- A closed black hand for the end of a toy robot's forearm. It doesn't move or grip.
- Measured along the forearm from the elbow, the cuff's end face is at 52 mm and its end wall begins inside at about 50.1 mm.
- The opening in that wall is a rounded rectangle, 22.4 mm from palm to back and 26 mm across the fingers.
- Inside, the forearm is round with a radius of 15 mm. A ring-shaped rib with a 20 mm bore has its face at 48.35 mm.
- The forearm is two shells that close round the hand.
- It may reach 75 mm from the elbow.
- Load: a child's pull of 90 N along the arm.
- Needed: 100,000 a year, with no painting.

The hand has to stay in when pulled and look like four fingers and a thumb, from a mould that opens straight. I draw it along the arm, in black ABS.

It is a hollow shell, 2 mm thick and open at the wrist, and 22 by 25.6 mm there, so it passes the cuff with 0.2 mm a side. A flange 1.4 mm thick and 9 mm wide stands out 1.8 mm at palm and back. It sits between the cuff's end wall and the rib. A pull of 90 N puts 45 N on each ear, at most 1.8 mm out: 45 × 1.8/(9 × 1.4²/6) = 28 MPa, within what ABS takes.

Grooves 1.1 mm wide where they start, and 1.6 mm at the front, part the fingers at a pitch of 5.8 mm, and others mark the joints. They are 0.8 mm deep, which leaves 1.2 mm of wall, and run out at the knuckles so they draw. The thumb lies across the first two fingers, and the whole ends 67.4 mm from the elbow. The thumb is solid and, with the wall behind it, nearly 4 mm thick, so a slight sink may show there.

The part in FreeCAD (millimetres):

```python
"""Fist. In the forearm's frame: the palm faces +y and the thumb lies at +z."""

import math
import FreeCAD as App
import Part
from FreeCAD import Vector

WALL = 1.6
SHELL_DRAFT = 1.5
SECTION_PITCH = 2.5
CUFF_X = 52
WRIST_X, WRIST_FLANGE = CUFF_X - WALL - 0.3 - 1.5, 1.4
FIST_W, FIST_T, FIST_FULL, FINGER_PITCH, FINGER_GAP = 25.6, 22, 3.4, 5.8, 1.1
FIST_ROWS = [(WRIST_X, -FIST_T / 2, FIST_T / 2, FIST_W / 2), (58, -10.7, 10.7, 12.5), (62.4, -10.3, 9.6, 12.1), (65, -9.2, 7.4, 11.5), (66.4, -6.5, 4.4, 10)]


def slope(degrees):
    return math.tan(math.radians(degrees))


def spline(points, first, last):
    """A smooth cubic through the points, one unit of parameter apart, with the given end derivatives."""
    n = len(points) - 1
    shares, slopes = [0], [first]
    for i in range(1, n):
        shares.append(1 / (4 - shares[-1]))
        slopes.append(((points[i + 1] - points[i - 1]) * 3 - slopes[-1]) * shares[-1])
    slopes.append(last)
    for i in range(n - 1, 0, -1):
        slopes[i] = slopes[i] - slopes[i + 1] * shares[i]
    poles = [points[0], points[0] + first * (1 / 3)]
    for i in range(1, n):
        poles.append(points[i] * 2 - points[i + 1] + (slopes[i] * 2 + slopes[i + 1]) * (1 / 3))
    poles += [points[n] - last * (1 / 3), points[n]]
    curve = Part.BSplineCurve()
    curve.buildFromPolesMultsKnots(poles, [4] + [1] * (n - 1) + [4], [float(k) for k in range(n + 1)], False, 3)
    return curve.toShape()


def arch(row, side, lean):
    """One half of a section, from the parting over its crown and back, leaning in by the draft."""
    x, y0, y1, z0, z1, power = row
    high, y, half = (z1 if side > 0 else z0), (y0 + y1) / 2, (y1 - y0) / 2
    lean = min(lean * abs(high), 0.5 * half)
    turns = [math.pi * (1 - math.cos(k * math.pi / 60)) / 4 for k in range(61)]
    rise = [math.sin(t) ** (2 / power) for t in turns]
    fine = [((half - lean * r) * max(math.cos(t), 0) ** (2 / power), high * r) for t, r in zip(turns, rise)]
    bearings = [math.atan2(abs(b[1] - a[1]), a[0] - b[0]) for a, b in zip(fine, fine[1:])] + [0]
    run = [0]
    for k in range(60):
        run.append(run[-1] + math.dist(fine[k], fine[k + 1]) + 0.2 * half * abs(bearings[k + 1] - bearings[k]))
    quarter = [fine[0]]
    for k in range(1, 7):
        s = run[-1] * k / 7
        i = max(j for j in range(60) if run[j] <= s)
        share = (s - run[i]) / (run[i + 1] - run[i])
        quarter.append(tuple(u + (v - u) * share for u, v in zip(fine[i], fine[i + 1])))
    points = [*quarter, (0, high), *((-u, v) for u, v in quarter[::-1])]
    ways = [Vector(0, -lean, way * high).normalize() * (0.9 * math.dist(*quarter[:2])) for way in (1, -1)]
    return spline([Vector(x, y + u, v) for u, v in points], *ways)


def faired(rows, pitch):
    """Rows at even steps, on curves that pass through the given ones and never overshoot them."""
    steps = [math.hypot(b[0] - a[0], max(abs(v - u) for u, v in zip(a[1:5], b[1:5]))) for a, b in zip(rows, rows[1:])]
    rates = [[(v - u) / h for u, v in zip(a, b)] for a, b, h in zip(rows, rows[1:], steps)]
    slopes = [rates[0], *([2 * p * q / (p + q) if p * q > 0 else 0 for p, q in zip(a, b)] for a, b in zip(rates, rates[1:])), rates[-1]]
    marks = [0]
    for step in steps:
        marks.append(marks[-1] + step)
    count, out = max(round(sum(steps) / pitch), 4), []
    for i in range(count + 1):
        s = i * marks[-1] / count
        k = max(j for j in range(len(steps)) if marks[j] <= s)
        t, h = (s - marks[k]) / steps[k], steps[k]
        out.append([(1 + 2 * t) * (1 - t) ** 2 * a + t * (1 - t) ** 2 * h * p + t * t * (3 - 2 * t) * b + t * t * (t - 1) * h * q for a, b, p, q in zip(rows[k], rows[k + 1], slopes[k], slopes[k + 1])])
    return out


def steepness(rows):
    """How much more a section must lean for the same draft, where the body tapers."""
    near = [(rows[max(k - 1, 0)], rows[min(k + 1, len(rows) - 1)]) for k in range(len(rows))]
    return [min(math.hypot(1, max(abs(b[1] - a[1]), abs(b[2] - a[2])) / (b[0] - a[0])), 4) for a, b in near]


def solid_from(faces):
    shape = Part.makeCompound(faces)
    shape.sewShape()
    solid = Part.Solid(shape.Shells[0])
    if solid.Volume < 0:
        solid.reverse()
    return solid


def skin(runs):
    """A lofted body. A row is (place along it, from and to across, from and to along the third axis, fullness),
    where fullness 2 is an ellipse and 5 nearly square. A run of rows is one smooth face, and two runs meet in a crease."""
    runs = [run if len(run) == 2 else faired(run, SECTION_PITCH) for run in runs]
    rows = [runs[0][0], *(row for run in runs for row in run[1:])]
    faces, tips = [], []
    for side in (1, -1):
        arches = [arch(row, side, slope(SHELL_DRAFT) * s) for row, s in zip(rows, steepness(rows))]
        start = 0
        for run in runs:
            end = start + len(run) - 1
            wires = [Part.Wire([edge]) for edge in arches[start : end + 1]]
            faces.append(Part.makeLoft(wires, False, len(run) == 2, False, 8).Faces[0])
            start = end
        tips.append([arches[0], arches[-1]])
    faces += [Part.Face(Part.Wire(list(pair))) for pair in zip(*tips)]
    return solid_from(faces)


def rectangle(u0, u1, v0, v1):
    return [(u0, v0), (u1, v0), (u1, v1), (u0, v1)]


def prism(bounds, start, end, draft):
    """A rectangle drawn from start to end along x; it narrows on the way by the draft, or widens if that is negative."""
    y0, y1, z0, z1 = bounds
    by = abs(end - start) * slope(draft)
    a = [Vector(start, y, z) for y, z in rectangle(y0, y1, z0, z1)]
    b = [Vector(end, y, z) for y, z in rectangle(y0 + by, y1 - by, z0 + by, z1 - by)]
    loops = [a, b, *([a[i - 1], a[i], b[i], b[i - 1]] for i in range(4))]
    return solid_from([Part.Face(Part.makePolygon(loop + loop[:1])) for loop in loops])


def rounded_rectangle(x, y, z, width, height, radius):
    """A wire across the x axis, centred on y and z."""
    corners = []
    for k, (s, t) in enumerate([(1, 1), (-1, 1), (-1, -1), (1, -1)]):
        centre = Vector(x, y + s * (width / 2 - radius), z + t * (height / 2 - radius))
        angles = [math.radians(90 * k + turn) for turn in (0, 45, 90)]
        corners.append([centre + Vector(0, radius * math.cos(a), radius * math.sin(a)) for a in angles])
    edges = []
    for corner, following in zip(corners, corners[1:] + corners[:1]):
        edges.append(Part.Arc(*corner).toShape())
        edges.append(Part.LineSegment(corner[2], following[0]).toShape())
    return Part.Wire(edges)


def tapered_block(x, y, z, width, height, radius, amount, taper):
    by = amount * slope(taper)
    base = rounded_rectangle(x, y, z, width, height, radius)
    top = rounded_rectangle(x + amount, y, z, width - 2 * by, height - 2 * by, radius - by)
    return Part.makeLoft([base, top], True, True)


def fist_body(grow=0.0):
    """Set in by so much all round, and then open at the wrist."""
    rows = [(x + grow * share, back - grow, palm + grow, -half - grow, half + grow, FIST_FULL) for share, (x, back, palm, half) in zip((1, 0, 0.4, 0.8, 1), FIST_ROWS)]
    return skin([rows[:2], rows[1:]])


tip, gap = FIST_ROWS[-1][0], FINGER_GAP / 2

# Grooves between the fingers, at their two joints, and at the heel of the hand
grooves = [*((-14, 8.6, k * FINGER_PITCH - gap, k * FINGER_PITCH + gap) for k in (-1, 0, 1)), *((y - gap, y + gap, -15, 15) for y in (-6, 1.2)), (7.6, 14, -15, 15)]
under = fist_body(-0.8)
cutters = [prism(groove, CUFF_X + 6.6, tip + 1, -2) for groove in grooves]
cutter = cutters[0].multiFuse(cutters[1:]).removeSplitter().cut(under)
fist = fist_body().cut(cutter)

# Thumb: its root, and its tip across the first two fingers
thumb_root = tapered_block(CUFF_X + 5, 6.6, 7.4, 5.6, 6.4, 2.6, tip - CUFF_X - 5.6, 4)
thumb_tip = tapered_block(tip - 5, 5.6, 4, 5, 11, 2.3, 6, 8)
flange = Part.Face(rounded_rectangle(WRIST_X, 0, 0, FIST_T + 3.6, 9, 1)).extrude(Vector(WRIST_FLANGE, 0, 0))
for piece in (thumb_root, thumb_tip, flange):
    fist = fist.fuse(piece).removeSplitter()

result = fist.cut(fist_body(-2))
Part.show(result)
```
